On a gear hobbing machine, an arm that steadies tall work rides on a slide, and a hand-cranked screw inside the hollow support behind it lifts the slide. This part connects the two.

- Datum: the screw's axis, upright, thread Tr50×8.
- The slide's mounting face is 110 mm in front of the axis. Two M12 screws come through it on the centreline, one 44 mm above the other, and reach 23 mm past the face.
- The part passes through an upright slot in the support, 76 mm wide and 480 mm high. The slide travels 400 mm, and this part ends the travel against the slot's ends.
- It carries about 2.5 kN of slide and arm, and must not creep down.
- Greased by hand and seldom moved. One per machine, 20 a year.

A nut and an arm in one block need no joint between them, so I mill the whole piece from CuSn12 bar. Bronze runs on the steel screw with little grease.

It is 70 mm wide, which leaves 3 mm each side in the slot. The height of 80 mm follows from the slot: 480 less 400 mm of travel. That also gives ten turns of thread, and 2.5 kN on them is only about 0.4 MPa, so wear will be slow. The 8 mm pitch on a 50 mm screw is shallow enough to hold the load without a brake.

The load acts 110 mm from the mounting face and tips the nut with 275 N m. The full 80 mm of face resists that, and the more heavily loaded M12 screw sees about 4 kN. Its hole is 29 mm deep, 6 mm more than the screw needs. Behind the thread the block runs on to 35 mm, so 10 mm of metal surrounds the bore there and at the sides.

The part in build123d (millimetres):

```python
"""Lift nut."""

from build123d import *

X = Vector(1, 0, 0)
Z = Vector(0, 0, 1)
HERE = Location()
CUT = Mode.SUBTRACT


def both(half, middle=0):
    return middle - half, middle + half


def grid(us, vs):
    return [(u, v) for u in us for v in vs]


def facing(way, x=0, y=0, z=0):
    """A place whose z axis points along way; on a wall its y axis points up."""
    return Plane((x, y, z), x_dir=X if abs(way.Z) > 0.99 else Z.cross(way), z_dir=way).location


class Bolts:
    """Screws of one size at points of a joint face; their heads bear grip above it."""

    def __init__(self, d, length, grip, points, face=HERE, kind="Screw"):
        self.d, self.length, self.grip, self.name = d, length, grip, f"{kind} M{d}x{length}"
        self.seats = [face * Pos(u, v) for u, v in points]


DOVETAIL_X = 560
LIFT_X = 670
LIFT_D = 50
LIFT_NUT_Z, LIFT_NUT = 1520, (70, 80)
LIFT_NUT_BOLTS = Bolts(12, 45, 22, grid([0], both(22)), facing(-X, DOVETAIL_X, 0, LIFT_NUT_Z))


def block(xs, ys, zs, r=0, along=Axis.Z, mode=Mode.ADD):
    """A block between limits; r rounds its edges along one axis."""
    (x0, x1), (y0, y1), (z0, z1) = sorted(xs), sorted(ys), sorted(zs)
    solid = Solid.make_box(x1 - x0, y1 - y0, z1 - z0, Plane((x0, y0, z0)))
    add(solid.fillet(r, solid.edges().filter_by(along)) if r else solid, mode=mode)


def boss(d, span, *places, mode=Mode.ADD):
    """A cylinder over span along the z axis of each place."""
    solid = Solid.make_cylinder(d / 2, abs(span[1] - span[0]), Plane.XY.offset(min(span)))
    add([solid.moved(at) for at in places or [HERE]], mode=mode)


def bore(d, span, *places):
    boss(d, span, *places, mode=CUT)


def tap(bolts, *places):
    """The tapped holes under a set of screws."""
    bore(bolts.d, (bolts.grip - bolts.length - bolts.d / 2, 0), *[at * seat for at in places or [HERE] for seat in bolts.seats])


with BuildPart() as nut:
    block((DOVETAIL_X - LIFT_X, 35), both(LIFT_NUT[0] / 2), both(LIFT_NUT[1] / 2))
    bore(LIFT_D, both(LIFT_NUT[1] / 2))
    tap(LIFT_NUT_BOLTS, Pos(-LIFT_X, 0, -LIFT_NUT_Z))

result = nut.part
```
